- One half of a two-piece link through which a screw drive pulls a prosthetic finger closed. Under pull the pair must stay straight; when the finger is knocked it must fold.
- Finger end: a 2 mm cross pin, 14 mm long, that rides in slots of the finger. It must stay centred in this link. The finger's opening is 8.4 mm wide.
- Fold: a 1.5 mm steel pin, 10 mm from the cross pin toward the wrist and 1.3 mm to the palm side of the line of pull. The other half turns on it with a tongue 2.1 mm thick, and its heel lands here, 2.7 mm beyond the fold pin, to stop the pair when straight.
- Pull: 330 N at the rated load; 830 N once, when an overload pin further down lets go. With the heel's reaction that puts about 1,340 N on the fold pin.
- 1,600 a year.

The fold pin sees more than the pull. Because the fold stands off the line, the heel pushes back with 830 × 1.3 / 2.1 = 514 N, and the pin carries the sum. So I make this half the fork, with the pin held on both sides.

The fork is 5 mm wide with a 2.3 mm slot, which leaves two cheeks of 1.35 mm. Beside the pin's hole they have 7.3 mm² together: 184 MPa at the overload, within 7075's strength. The flat root of the slot is the stop for the heel.

Above the fork the link narrows to 3.5 mm. At the cross pin it has 8.2 mm² beside the hole, 102 MPa at 830 N.

Both pins are pressed in here, so they stay centred without clips and turn only in the neighbouring parts. Lead-ins on one side start them straight. The link is milled and hard anodised, since the heel strikes the same spot at every grip.

The model, in CadQuery:

```python
"""Upper link."""

import cadquery as cq

LEAD_IN = 0.3                          # chamfer at the mouth of each pin hole, on one side
PIN_D = 2
PRESS = 0.02
FOLD_LENGTH, FOLD_W, FOLD_FORK, FOLD_TONGUE, FOLD_R, FOLD_PIN, FOLD_HEEL = 10, 3.5, 5, 2.1, 2.1, 1.5, 2.7
FOLD_SET, FOLD_EYE = 1.3, 2.6                      # the fold stands further off the line of pull than its pins' friction circles, so a push always folds it


def make_upper_link(holes=True):
    """The forked half of a folding link; the origin is the fold. Both its pins are pressed in."""
    top = FOLD_LENGTH + FOLD_EYE
    side = (
        cq.Workplane("YZ")
        .polyline([(-FOLD_R, -FOLD_R), (FOLD_R, -FOLD_R), (FOLD_R, FOLD_HEEL + 0.5), (FOLD_SET + 2.4, top),
                   (FOLD_SET - 2, top), (-FOLD_R, FOLD_HEEL)])
        .close()
        .extrude(30, both=True)
        .edges(cq.selectors.NearestToPointSelector((0, FOLD_R, FOLD_HEEL + 0.5))).fillet(3)
        .edges("|X and <Z").fillet(2.05)
        .edges("|X and >Z").fillet(1.8)
    )

    half = [(FOLD_TONGUE / 2 + 0.1, FOLD_HEEL), (FOLD_TONGUE / 2 + 0.1, -3), (FOLD_FORK / 2, -3), (FOLD_FORK / 2, 4.2), (FOLD_W / 2, 5.2), (FOLD_W / 2, 14)]
    front = (
        cq.Workplane("XZ")
        .polyline(half + [(-x, z) for x, z in reversed(half)])
        .close()
        .extrude(30, both=True)
        .edges(cq.selectors.BoxSelector((-3, -1, 4.1), (3, 1, 4.3))).fillet(1)
        .edges(cq.selectors.BoxSelector((-3, -1, 5.1), (3, 1, 5.3))).fillet(1.1)
    )

    link = side.intersect(front)
    if holes:
        for (y, z), d, width in (((0, 0), FOLD_PIN - PRESS / 2, FOLD_FORK), ((FOLD_SET, FOLD_LENGTH), PIN_D - PRESS / 2, FOLD_W)):
            link = (
                link.copyWorkplane(cq.Workplane("ZY", origin=(-width / 2, y, z)))
                .pushPoints([(0, 0)])
                .cskHole(d, d + 2 * LEAD_IN, 90)
            )
    return link


result = make_upper_link()
```
